A vacuum tool hangs from a hook and turns about the vertical. I need the body between the tool and the bearings on the hook's fixed spindle.

Datum is the body's underside. It stands on a 12 mm plate with 6.6 mm holes on a 33 mm square. On top, at 62 mm, lies a 6 mm ring with four 5.5 mm holes on a 46 mm circle, turned 45° to the square's sides. Around the spindle sit two ball bearings, 17 × 35 × 10, at 34 to 44 and 52 to 62 mm. A thrust bearing 35 mm across lies at 21 to 33 mm, with a 1 mm shim above it. It carries the load through the shim and the lower ball bearing's outer ring.

Below them is an M12 castle nut with a 3 mm cross pin at 6 mm, which must come out without stripping the tool. Load: 1.32 kN at worst. Sixty a year.

The tool's weight must pass from the body down into the lower bearing's outer ring. An inner land, 30 mm across and 8 mm long between the two seats, does this: its 0.5 mm chamfer leaves a flat face of 207 mm², which under 1.32 kN is 6.4 MPa. The seats are 34.99 mm, a light press. Below them the bore opens to 36 mm, so the thrust bearing centres itself on the spindle and not on the wall.

The outside is 58 mm. That leaves 2.7 mm outside the four M6 threads on the 33 mm square and 2.3 mm between them and the bore. Such thin walls round threads are why I choose C45. The M6 holes are 16 mm deep; four M5 holes on top are 12 mm deep.

Two 8 mm holes face each other at the pin's height, so a punch can drive it out. The body is turned and bored from both ends, drilled, and zinc plated. A shallow groove runs round the outside.

The model, in FreeCAD:

```python
"""Swivel housing."""

import math

import FreeCAD as App
import Part
from FreeCAD import Vector

LEAD_IN = 0.5
SEAT_FIT = -0.03
SWIVEL_Z, SWIVEL_D, SWIVEL_L, SWIVEL_PCD, SWIVEL_SEAM = 2380, 58, 62, 46, (19, 1.5, 56)
PUNCH_HOLE = 8  # the lock pin goes in and out through it
SWIVEL_BEARING, THRUST_BEARING, SWIVEL_SHIM, THRUST_Z = (17, 35, 10), (17, 35, 12), (34.9, 25, 1), 2401  # 6003, 51203 and a DIN 988 shim
STEADY_Z = THRUST_Z + THRUST_BEARING[2] + SWIVEL_SHIM[2]
SWIVEL_SEAT_D = SWIVEL_BEARING[1] + SEAT_FIT / 3
SWIVEL_INSIDE = [(36, STEADY_Z - SWIVEL_Z), (SWIVEL_SEAT_D, SWIVEL_BEARING[2]), (30, 8), (SWIVEL_SEAT_D, SWIVEL_BEARING[2])]
LOCK_PIN_Z = 2386
HANG_STEP = 16.5
SWIVEL_SCREWS = [(i * HANG_STEP, j * HANG_STEP) for i in (-1, 1) for j in (-1, 1)]


def circle(diameter, count, start=0):
    angles = [math.radians(start + 360 * k / count) for k in range(count)]
    return [(diameter / 2 * math.cos(a), diameter / 2 * math.sin(a)) for a in angles]


def turned(points):
    corners = [Vector(r, 0, z) for r, z in points]
    half = Part.Face(Part.makePolygon(corners + corners[:1]))
    return half.revolve(Vector(0, 0, 0), Vector(0, 0, 1), 360)


def contour(steps, inside=False, edge=LEAD_IN):
    """Radius and height along stepped diameters, with a chamfer on every outer edge."""
    sign, z, points = -1 if inside else 1, 0, []
    for k, (diameter, length) in enumerate(steps):
        r = diameter / 2
        proud = [not 0 <= n < len(steps) or sign * (r - steps[n][0] / 2) > edge for n in (k - 1, k + 1)]
        points += [(r - sign * edge, z), (r, z + edge)] if proud[0] else [(r, z)]
        z += length
        points += [(r, z - edge), (r - sign * edge, z)] if proud[1] else [(r, z)]
    return points


def length_of(steps):
    return sum(length for _, length in steps)


def shaft(steps):
    return turned([(0, 0), *contour(steps), (0, length_of(steps))])


def bore(steps):
    return turned([(0, 0), *contour(steps, inside=True), (0, length_of(steps))])


def groove(start, width, root):
    return turned([(root / 2, start), (2 * root, start), (2 * root, start + width), (root / 2, start + width)])


housing = shaft([(SWIVEL_D, SWIVEL_L)])
housing = housing.cut(bore(SWIVEL_INSIDE))
housing = housing.cut(groove(*SWIVEL_SEAM))
for x, y in SWIVEL_SCREWS:
    housing = housing.cut(Part.makeCylinder(6 / 2, 16, Vector(x, y, 0)))
housing = housing.cut(
    Part.makeCylinder(PUNCH_HOLE / 2, 2 * SWIVEL_D, Vector(0, -SWIVEL_D, LOCK_PIN_Z - SWIVEL_Z), Vector(0, 1, 0))
)
for x, y in circle(SWIVEL_PCD, 4, 45):
    housing = housing.cut(Part.makeCylinder(5 / 2, 12, Vector(x, y, SWIVEL_L), Vector(0, 0, -1)))

result = housing
Part.show(result)
```
